Where the rod of an electric cylinder leaves the body, a guide must hold its bush, its wiper and the ring that stops it at full stroke, all on one axis. Measured back from the flange's front face, it sits in a 31 mm bore (0.3 mm chamfer) through the 10 mm flange and then in the body's 33 mm bore, which it lines up with the flange; the rod is 21.96 mm, the pressed bush 25 mm outside and 15 mm long, the wiper 28 mm outside and 4 mm wide, and the stop ring 28.8 mm outside and 8 mm thick with a 29.8 x 0.7 mm bead, its rear face 30 mm back. A rare overrun strikes that ring forward with 3 kN, the place is dry and indoors, and the yearly need is 1,000.

Everything here depends on concentricity, so the guide is turned in 6061-T6 with both outside registers, the bush seat and the wiper groove cut in one chucking.

The front 10 mm is 30.96 mm in diameter and the rest 32.96 mm. The step between them rests on the flange's rear face and takes the blow: 3,000 N on the ring from 31.6 to 32.96 mm, 69 mm², is 43 MPa. The step holds forward only, and both registers are 0.04 mm smaller than their bores, so retaining compound in the flange's bore keeps the guide from being drawn back by the retracting rod.

From the front, a 26 mm mouth closes the wiper's groove and still lets the 25 mm bush through to its seat. A 23 mm land stops the bush at 20.5 mm. Behind it the stop ring has a seat 29 mm wide and 2 mm deep, with a 30 x 0.9 mm undercut for its bead. Total length follows from the ring: 30 - 8 + 2 = 24 mm. The walls outside groove and undercut are about 1.5 mm.

CAD program (build123d, mm):

```python
"""Rod guide."""

from build123d import *

STROKE = 250
OVERTRAVEL = 2  # to the bumper at each end, for homing and tolerances
LEAD_IN = 0.5
EDGE = 0.3
FLANGE_T = 10
FLANGE_BORE = 31
CASE_X, CASE_L = FLANGE_T, 315
CASE_BORE = 33
PLATE_GAP = 16
BLOCK_X = CASE_X + CASE_L
SPIGOT_D, SPIGOT_L = CASE_BORE - 0.04, 6.5
NOSE_X = BLOCK_X - SPIGOT_L
NUT_FLANGE_T = 6.5
REAR_BUMPER = (22, 14, 6)  # seat, bore, thickness
FRONT_BUMPER = (29, 23, 8)
BUMPER_SEAT = 2
UNDERCUT_D, UNDERCUT_W = 1, 0.9  # the groove at the seat's floor that the bead snaps into
REAR_STOP_X = NOSE_X + BUMPER_SEAT - REAR_BUMPER[2]
CARRIER_L = 34
CARRIER_NOSE = 10
CARRIER_X = REAR_STOP_X - OVERTRAVEL - NUT_FLANGE_T - CARRIER_L
ROD_END_COLLAR = 6
ROD_X = -PLATE_GAP + ROD_END_COLLAR
ROD_L = CARRIER_X + CARRIER_NOSE - ROD_X
FRONT_STOP_X = ROD_X + ROD_L - STROKE - OVERTRAVEL
ROD_GUIDE_L = FRONT_STOP_X - FRONT_BUMPER[2] + BUMPER_SEAT
ROD_BUSH_D, ROD_BUSH_L, ROD_BUSH_X = 25, 15, 5.5
WIPER_D = 28
WIPER_L = 4
WIPER_MOUTH, WIPER_X = 26, 1  # the land that closes the wiper's groove


def contour(corners, inside=False):
    """The corners with their chamfers cut, as (diameter, z) points."""
    way = 1 if inside else -1
    path = [Vector(d / 2, z) for d, z, *_ in corners]
    path = [path[0] + Vector(way, 0), *path, path[-1] + Vector(way, 0)]
    points = []
    for before, here, after, corner in zip(path, path[1:], path[2:], corners):
        points += [here + (near - here).normalized() * corner[2] for near in (before, after)] if len(corner) > 2 else [here]
    return [(round(2 * p.X, 4), round(p.Y, 4)) for p in points]


ROD_GUIDE = (
    contour([(FLANGE_BORE - 0.04, 0, LEAD_IN), (FLANGE_BORE - 0.04, FLANGE_T), (SPIGOT_D, FLANGE_T), (SPIGOT_D, ROD_GUIDE_L, LEAD_IN)]),
    contour([(WIPER_MOUTH, 0, EDGE), (WIPER_MOUTH, WIPER_X), (WIPER_D, WIPER_X), (WIPER_D, WIPER_X + WIPER_L),
             (ROD_BUSH_D, WIPER_X + WIPER_L, LEAD_IN), (ROD_BUSH_D, ROD_BUSH_X + ROD_BUSH_L),
             (FRONT_BUMPER[1], ROD_BUSH_X + ROD_BUSH_L), (FRONT_BUMPER[1], ROD_GUIDE_L - BUMPER_SEAT),
             (FRONT_BUMPER[0] + UNDERCUT_D, ROD_GUIDE_L - BUMPER_SEAT), (FRONT_BUMPER[0] + UNDERCUT_D, ROD_GUIDE_L - BUMPER_SEAT + UNDERCUT_W),
             (FRONT_BUMPER[0], ROD_GUIDE_L - BUMPER_SEAT + UNDERCUT_W), (FRONT_BUMPER[0], ROD_GUIDE_L, EDGE)], True))


def half_section(outside, inside):
    with BuildSketch(Plane.XZ) as section:
        Polygon(*[(d / 2, z) for d, z in outside + inside[::-1]], align=None)
    return section.sketch


with BuildPart() as guide:
    revolve(half_section(*ROD_GUIDE), Axis.Z)

result = guide.part
```
